In the right wing of a survey drone, above the boom that carries two lift rotors, a rib must end the wing's main sleeve and house an electrical socket. Measure x outboard from the centreline, y aft, z above the chord plane.

Spar webs stand at y = 460 and y = 554. The section between the skins is 30 mm deep at the front web and 19 mm at the rear one. The sleeve, 24 mm outside, comes from inboard at y = 476, z = 6 and ends at x = 400, as does the carbon tube inside it. At 3 g they press with 350 N. The sleeve also carries the boom's twist to the wing's root: 27 N m when one rotor, 443 mm from the sleeve, pulls its full 62 N and the other none.

The socket faces down at x = 413, y = 500, long side fore and aft, its flange about 4 mm below the chord plane and tilted 2°, front end down. The flange is 53 x 12.5 mm, the screws are 47 mm apart, and it must float 0.6 mm. Its wires leave upward, then inboard. A servo cable crosses at y = 542, z = 4.5. Stay within x = 379 to 428, where the foam on the skins leaves off. Yearly need: 150.

The socket needs a hollow and the sleeve needs a solid seat, side by side in less than 30 mm of depth. A sintered PA12 box gives both in one piece, and 150 a year don't justify a mould.

The box fills the space between the spars from x = 394 to 427 and is bonded to both webs and both skins. A 28 mm boss reaches inboard to x = 380, so the sleeve is held over 20 mm. It is bonded in there, and the boom's 27 N m puts 1.5 MPa of shear on the bond, which a structural adhesive takes. The bore is blind at x = 400.2: its floor stops the sleeve and keeps the carbon tube from wandering outboard.

The room above the socket is open at the top, so the wires can be laid before the upper skin closes it. A slot in the inboard wall lets them out. The socket's recess leaves 0.8 mm round the flange and 0.6 mm round the body, which gives the float. A 10 mm hole carries the servo cable straight through.

The part in CadQuery (millimetres):

```python
"""Right boom rib. Here x points to the left wing, so the part lies at x = -380 to -427 and outboard is -x."""

import math
import cadquery as cq

BOND = 0.15
WING_WALL = 0.5
EDGE = 0.6  # half the thickness of a trailing edge
WING_ROOT, WING_TIP = 135, 1150  # root stubs and winglets are bonded on
ROOT_LEAD, TIP_LEAD, TRAIL = 364, 448, 632
WING_THICK, WING_CAMBER, INCIDENCE, TRAIL_Z = 0.125, 0.025, 2, 236
BOOM_X = 413
BOOM_Z = 211
JOINER_Y, JOINER_Z, JOINER_D, JOINER_REACH = 476, 6, 22, 400  # roll-wrapped carbon tube, with 0.2 of play in its sleeve
SLEEVE_WALL, SLEEVE_PLAY = 0.9, 0.2
DSUB_FLANGE = (53, 12.5)
DSUB_BODY = (41.2, 10.6)
DSUB_MATED = 6.2
DSUB_SCREWS = (23.5, -23.5)
SOCKET_PLAY = 0.8
FLOAT = 0.6
SOCKET_WINDOW = [size + 2 * SOCKET_PLAY for size in DSUB_FLANGE[::-1]]
MAIN_SPAR_CHORD, REAR_SPAR_CHORD = 0.30, 0.68
BOOM_RIB = (JOINER_REACH - 20, BOOM_X + 14)
BOOM_PLUG_Y, BOOM_PLUG_Z, BOOM_RIB_FLOOR, SERVO_WAY = 500, 18.2, 24.2, (542, 4.5)


def mix(a, b, t):
    return a + (b - a) * t


def wing_at(x):
    t = (x - WING_ROOT) / (WING_TIP - WING_ROOT)
    return x, mix(ROOT_LEAD, TIP_LEAD, t), TRAIL, WING_THICK, WING_CAMBER


def foil_point(foil, f, side, inset):
    """The point at the fraction f of a NACA four-digit section: upper side 1, lower -1."""
    x, lead, trail, thick, camber = foil
    chord = trail - lead

    def height(g):
        half = 5 * thick * (0.2969 * math.sqrt(g) - 0.126 * g - 0.3516 * g ** 2 + 0.2843 * g ** 3 - 0.1036 * g ** 4)
        return chord * camber * (1 - ((g - 0.4) / (0.4 if g < 0.4 else 0.6)) ** 2) + side * (chord * half + EDGE * g)

    inward = cq.Vector(0, side * (height(f + 1e-6) - height(f)), -side * chord * 1e-6).normalized()
    return cq.Vector(x, lead + f * chord, height(f)) + inward * inset


def foil_side(foil, side, inset, front, back):
    return [foil_point(foil, mix(math.sqrt(front), math.sqrt(back), k / 14) ** 2, side, inset) for k in range(15)]


def curve(points):
    return cq.Edge.makeSpline(points, parameters=[float(k) for k in range(len(points))])


def foil_wire(foil, inset, front, back):
    upper, lower = (foil_side(foil, side, inset, front, back) for side in (1, -1))
    return cq.Wire.assembleEdges([
        curve(upper),
        cq.Edge.makeLine(upper[-1], lower[-1]),
        curve(lower[::-1]),
        cq.Edge.makeLine(lower[0], upper[0]),
    ])


def panel(at, x0, x1, inset, front, back):
    """A stretch of wing between two fractions of the chord."""
    return cq.Solid.makeLoft([foil_wire(at(x), inset, front, back) for x in (x0, x1)], True)


SLEEVE_D = JOINER_D + SLEEVE_PLAY + 2 * SLEEVE_WALL

# z = 0 is the chord plane of both wings
BOOM_IN_WING = (
    cq.Location((0, TRAIL, 0))
    * cq.Location((0, 0, 0), (1, 0, 0), INCIDENCE)
    * cq.Location((BOOM_X, -TRAIL, BOOM_Z - TRAIL_Z))
)
RIB_INSET = WING_WALL + BOND


def make_left_boom_rib():
    """The box rib between the spars that ends the wing sleeve and holds the boom's socket, with 11 of room over its cups."""
    x0, x1, seat = BOOM_RIB[0] + 14, BOOM_RIB[1], BOOM_PLUG_Z + DSUB_MATED + 1
    width, length = SOCKET_WINDOW
    boom = cq.Workplane(cq.Plane(BOOM_IN_WING))
    socket = cq.Workplane(cq.Plane(BOOM_IN_WING * cq.Location((0, BOOM_PLUG_Y, 0))))
    sleeve = cq.Workplane("YZ", origin=(BOOM_RIB[0], JOINER_Y, JOINER_Z))

    rib = cq.Workplane(obj=panel(wing_at, x0, x1, RIB_INSET, MAIN_SPAR_CHORD, REAR_SPAR_CHORD))
    rib = rib.cut(
        boom.workplane(offset=BOOM_RIB_FLOOR)
        .polyline([(-11, 464), (12, 464), (12, 551), (-16, 551), (-16, 491), (-11, 491)])
        .close()
        .extrude(60 - BOOM_RIB_FLOOR)
    )

    bore_d = SLEEVE_D + 2 * BOND
    rib = (
        rib.union(sleeve.circle(SLEEVE_D / 2 + 2).extrude(14))
        .cut(sleeve.circle(bore_d / 2).extrude(20.2))
        .cut(cq.Workplane(obj=cq.Solid.makeCone(
            bore_d / 2 + 0.5, bore_d / 2, 0.5,
            cq.Vector(BOOM_RIB[0], JOINER_Y, JOINER_Z), cq.Vector(1, 0, 0),
        )))
    )

    # the feeds are laid in here
    rib = rib.cut(cq.Workplane("XY", origin=(x0 - 1, 492, 2)).box(5, 34, 28, centered=False))

    rib = (
        rib.union(
            socket.workplane(offset=BOOM_RIB_FLOOR - 0.5)
            .rect(width + 3, length + 5)
            .extrude(seat + 6 - (BOOM_RIB_FLOOR - 0.5))
        )
        .cut(socket.rect(width, length).extrude(seat))
        .cut(socket.rect(DSUB_BODY[1] + 2 * FLOAT, DSUB_BODY[0] + 2 * FLOAT).extrude(seat + 7))
        .cut(
            socket.workplane(offset=seat)
            .pushPoints([(0, y) for y in DSUB_SCREWS])
            .circle(1.75 / 2)
            .extrude(7)
        )
    )
    return rib.cut(cq.Workplane("YZ", origin=(x0, *SERVO_WAY)).circle(5).extrude(x1 - x0))


piece = make_left_boom_rib()

result = piece.mirror("YZ")
```
